This shaft joins a gear wheel at its foot to a propeller at its top, on a toy drone where every gram costs flight time. Heights count up from the floor of the wheel's bore, on which the foot stands.

- Gear wheel: plastic, bore 2.9 mm, from 0 to 3.1 mm. It must not slip or come off.
- Two plain bronze bushes, bore 3.00 mm, at 3.3 to 6.3 mm and 24.8 to 27.8 mm. The shaft enters them from below and needs about 0.04 mm of play.
- Propeller hub: bore 3.0 mm, from 28.0 to about 36 mm. A 1.4 mm screw crosses hub and shaft at 30.8 mm.
- Torque up to 7 N mm, lift 0.45 N, 6,300 rpm.
- Outdoor use, damp grass.
- Quantity: 400,000 a year.

Mass decides for tube. With a 2.2 mm bore in a 2.96 mm outside, the 35.5 mm shaft weighs about 0.9 g, where a solid one would weigh 1.9 g. Strength is no issue: 7 N mm over a section modulus of 3.5 mm³ is 2 MPa in torsion, and even ten times that at the cross hole would be safe.

Drawn mild steel tube is sawn, faced and ground to 2.96 mm, which leaves 0.04 mm of play in the bushes. It is blackened and then oiled against damp, as the black layer is porous and would soon let rust through if left dry.

The lowest 3.1 mm is knurled to 3.0 mm and pressed into the wheel's 2.9 mm bore, so the plastic flows into the knurl and carries the torque. The knurl ends flush with the top of the wheel's bore, below the lower bush. As the shaft enters from below, the knurl never has to pass through a bush.

A 1.6 mm cross hole at 30.8 mm clears the propeller's screw. Both ends have a 0.15 mm chamfer outside, to lead into the wheel and the hub.

CAD program (CadQuery, mm):

```python
"""Rotor shaft. A steel tube; its open end shows in the propeller's hub, and its knurled foot carries the wheel."""

import cadquery as cq

CLEAR = 1.6
GEAR_FLOOR = 0.6  # thickness of the floor in the wheel's bore; the shaft is pressed in until it stops on it
WHEEL_Z = -12.9
TUBE_Z = (-8.5, 15)
BUSH_FLANGE_T = 0.5
END_PLAY = 0.2
SHAFT_D, SHAFT_BORE, SHAFT_L, SHAFT_KNURL, SHAFT_Z = 2.96, 2.2, 35.5, 3, WHEEL_Z + GEAR_FLOOR
PROP_SCREW_Z = 18.5

WHEEL_HUB_H = TUBE_Z[0] - BUSH_FLANGE_T - END_PLAY - WHEEL_Z
KNURL_L = WHEEL_HUB_H - GEAR_FLOOR

screw_hole = (
    cq.Workplane("XZ", origin=(0, 0, PROP_SCREW_Z - SHAFT_Z))
    .circle(CLEAR / 2)
    .extrude(SHAFT_D, both=True)
)

shaft = (
    cq.Workplane("XY")
    .circle(SHAFT_D / 2)
    .extrude(SHAFT_L)
    .union(cq.Workplane("XY").circle(SHAFT_KNURL / 2).extrude(KNURL_L))
    .faces("<Z or >Z")
    .edges()
    .chamfer(0.15)
    .faces(">Z")
    .workplane(origin=(0, 0, SHAFT_L))
    .hole(SHAFT_BORE)
    .cut(screw_hole)
)

result = shaft
```
